A main breaker needs a push button with which a fitter can try its release without current. Heights are from the breaker's back.

The cover guides it in a 4.2 mm bore from 58 mm up, which opens at 62.95 mm into a well 6.6 mm wide. The cover's top is at 68 mm, and a sheet-metal guard lies 0.8 mm above that when it is fitted, so nothing may stand proud. Below, a plastic trip arm rests at 47 mm. It must be pushed down about 3 mm, while it tilts 18°, and it springs back with about 4 N.

A 0.6 mm E-clip for a 3.2 mm groove bears on the guide's lower end. Allow for a 50 N push against the stop. Live parts at 240 V are near, and the air inside is warm. One per breaker, 5,000 a year.

A fitter's hand or tool is on one end and live metal is near the other, so the button is an insulator: flame-retardant PBT with 30% glass, injection-moulded. The mould parts along the axis, so the clip's groove needs no slide.

The stem is 4 mm thick and runs in the 4.2 mm bore. Its lower end is a half ball, which touches the trip arm at 47 mm and slides on it as the arm tilts; a flat end would dig in with its edge.

The head is 6 mm wide and 2 mm thick, flush with the cover at 68 mm. Its underside is at 66 mm and the well's floor at 62.95, so the stroke ends after 3.05 mm. A push of 50 N then rests on a ring of about 14 mm², at 3.5 MPa. A fingertip can't follow the head 3.05 mm down a well 6.6 mm wide, so the fitter presses it with an insulated screwdriver or a blunt plastic rod, up to 5 mm thick.

The groove, 3.2 mm in diameter and 0.7 wide, starts at 57.4 mm. The clip in it meets the guide from below and keeps the button in.

CAD program (FreeCAD, mm):

```python
"""Trip button. Tries the release without a current: its round end presses one trip paddle's arm. Z is the height in the breaker."""

import FreeCAD as App
import Part
from FreeCAD import Vector

PLAY = 0.2  # half of it is the clip's play in the groove's width
MAIN_HIGH = 68
SHAFT_Y = 42
TRIP_ARM_TOP = 5
BUTTON_STEM = 4
BUTTON_HEAD = 6
BUTTON_HEAD_T = 2
BUTTON_BOSS_Y = 58
CLIP_GROOVE = 3.2
E_CLIP_T = 0.6
BUTTON_TIP = SHAFT_Y + TRIP_ARM_TOP


def disc(diameter, start, end):
    """A round disc between two levels of Z."""
    return Part.makeCylinder(diameter / 2, end - start, Vector(0, 0, start))


stem = disc(BUTTON_STEM, BUTTON_TIP + BUTTON_STEM / 2, MAIN_HIGH - BUTTON_HEAD_T)
head = disc(BUTTON_HEAD, MAIN_HIGH - BUTTON_HEAD_T, MAIN_HIGH)
head = head.makeFillet(0.5, [e for e in head.Edges if e.CenterOfMass.z > MAIN_HIGH - 0.01])
tip = Part.makeSphere(
    BUTTON_STEM / 2, Vector(0, 0, BUTTON_TIP + BUTTON_STEM / 2), Vector(0, 0, 1), -90, 0, 360
)
button = stem.multiFuse([head, tip]).removeSplitter()

groove_start = BUTTON_BOSS_Y - E_CLIP_T
groove_end = BUTTON_BOSS_Y + PLAY / 2
groove = disc(2 * BUTTON_STEM, groove_start, groove_end).cut(
    disc(CLIP_GROOVE, groove_start, groove_end)
)
button = button.cut(groove)

result = button
Part.show(result)
```
